- Joins both ends of a lift belt to the carriage that it pulls.
- Datum: mast axis, with y to the rear and z 0 at the middle of the joint.
- The mast's rear face is at y 18. Its belt channel is 19 wide and 8 deep, and slides past this part.
- Belt: HTD 5M, 15 mm wide, teeth toward the mast's axis. The land between its teeth lies at y 15.35, its back at y 17.05.
- Carriage: a wall with its inner face at y 28 and screw holes for M3 at x ±13, z ±19. Free width x ±19.
- The belt is laid in from behind. A plate with a 15 mm tongue then holds it down, with M3 screws at x ±12.5, z 0.
- Belt pull: 170 N in use, 400 N peak.
- 50 pieces a year, indoors.

The belt runs inside the mast, so the jaw has a tongue 18 mm wide that reaches into the channel. It keeps 0.5 mm from each side and 1 mm from the bottom. Behind it a flange of 34 x 9 mm lies against the carriage's wall and holds all six M3 threads.

Ten tooth gaps at 5 mm pitch make the jaw 50 mm long, five for each belt end. At the 400 N peak each tooth carries 80 N. The gaps are 3.1 mm holes drilled across the block; the 15.4 mm slot for the belt then opens them. That gives the round tooth form with a plain drill and leaves 2.2 mm of metal below.

6061 is milled because the teeth must keep their pitch under load.

The part in FreeCAD (millimetres):

```python
"""Belt jaw. Reaches into the mast's rear channel and takes five teeth of each end of the belt."""

import FreeCAD as App
import Part
from FreeCAD import Vector

SIDES = (1, -1)


def grid(a, b, centre=(0, 0)):
    """The four corners of a rectangular hole pattern."""
    return [(centre[0] + i * a / 2, centre[1] + j * b / 2) for i in SIDES for j in SIDES]


def both(*points):
    """The points and their mirror images in the first coordinate."""
    return [(s * u, v) for s in SIDES for u, v in points]


def about(size, middle=0):
    return (middle - size / 2, middle + size / 2)


BELT_PITCH = 5
TIP_R = 15.35
MAST = 36
BELT_CHANNEL = (19, 8)
LIFT_BELT_W = 15
MAST_ROOM = 19
JAW_TEETH = 10
JAW_W = 34
JAW_SCREWS = grid(26, 38)
JAW_BACK = 28
PLATE_SCREWS = both((12.5, 0))
JAW_L = JAW_TEETH * BELT_PITCH
WAYS = {"X": Vector(1, 0, 0), "Y": Vector(0, 1, 0)}


def block(x, y, z, r=0):
    """A block between three ranges; its edges along Y have the radius r."""
    box = Part.makeBox(x[1] - x[0], y[1] - y[0], z[1] - z[0], Vector(x[0], y[0], z[0]))
    if r:
        box = box.makeFillet(r, [e for e in box.Edges if e.BoundBox.YLength > 1])
    return box


def boss(axis, span, d, points):
    """Cylinders along an axis from span[0] to span[1]; points are (y, z) for X and (x, z) for Y."""
    cylinders = []
    for u, v in points:
        base = Vector(span[0], u, v) if axis == "X" else Vector(u, span[0], v)
        cylinders.append(Part.makeCylinder(d / 2, span[1] - span[0], base, WAYS[axis]))
    return cylinders


flange = (MAST_ROOM, JAW_BACK)
jaw = block(about(BELT_CHANNEL[0] - 1), (MAST / 2 - BELT_CHANNEL[1] + 1, flange[0]), about(JAW_L))
jaw = jaw.fuse(block(about(JAW_W), flange, about(JAW_L), 2)).removeSplitter()
jaw = jaw.cut(boss("X", about(JAW_W), 3.1, [(TIP_R - 0.6, (k + 0.5) * BELT_PITCH - JAW_L / 2) for k in range(JAW_TEETH)]))
jaw = jaw.cut(block(about(LIFT_BELT_W + 0.4), (TIP_R, flange[1]), about(JAW_L)))
jaw = jaw.cut(boss("Y", flange, 3, JAW_SCREWS + PLATE_SCREWS))

result = jaw.removeSplitter()
Part.show(result)
```
